- Job: back the leading-edge seam of a cargo drone's centre wing, where the upper and lower skins meet edge to edge.
- Datum: wing centreline, leading edge, chord plane.
- Skins: 1 mm ASA, 1,670 mm across the span, straight leading edge. The inside nose radius is about 14.8 mm above the chord and 10.7 mm below it.
- Ribs at x = ±300, ±570 and ±832 mm can be notched at the front to suit.
- The part is bonded along its whole length. Nothing may stand out past the end ribs, because the booms slide up to them.
- Load: air pressure and handling knocks on the seam; the spars carry the wing's bending.
- Skin temperature -20 to +60 °C, assembled at about 20 °C.
- 60 a year.

The two skins meet with only their 1 mm edges, which is too little to bond. They need something behind them that both can lap on to.

A round tube does this without any shaping. At 12 mm diameter it fits inside the smaller nose radius, touches the seam and leaves a wedge above and below for adhesive. With a 0.8 mm wall it weighs about 50 g.

Temperature decides the material. An aluminium tube of this length would differ from the skins by nearly 5 mm over 40 °C and load the adhesive all along. ASA moves with them.

It is plain tube sawn to 1,668 mm, with no other work. That leaves about 1 mm at each end, so it can't stand proud of the end ribs.

The model, in CadQuery:

```python
"""Centre nose tube.

The origin is on the tube's axis at mid-length: on the wing's centreline and chord plane, 7.1 mm aft of the leading edge.
"""

import cadquery as cq

BOND = 0.1  # glue line
WOOD_PLAY = 1
BOOM_X = 846
HANGER_BAY = 22
ROOT_X = BOOM_X - HANGER_BAY / 2
WING_NOSE = (12, 0.8)  # a tube behind the leading edge's seam: diameter, wall

diameter, wall = WING_NOSE
x0, x1 = BOND - ROOT_X, ROOT_X - BOND
length = round(x1 - x0) - 2 * WOOD_PLAY

result = (
    cq.Workplane("YZ")
    .circle(diameter / 2)
    .circle(diameter / 2 - wall)
    .extrude(length / 2, both=True)
)
```
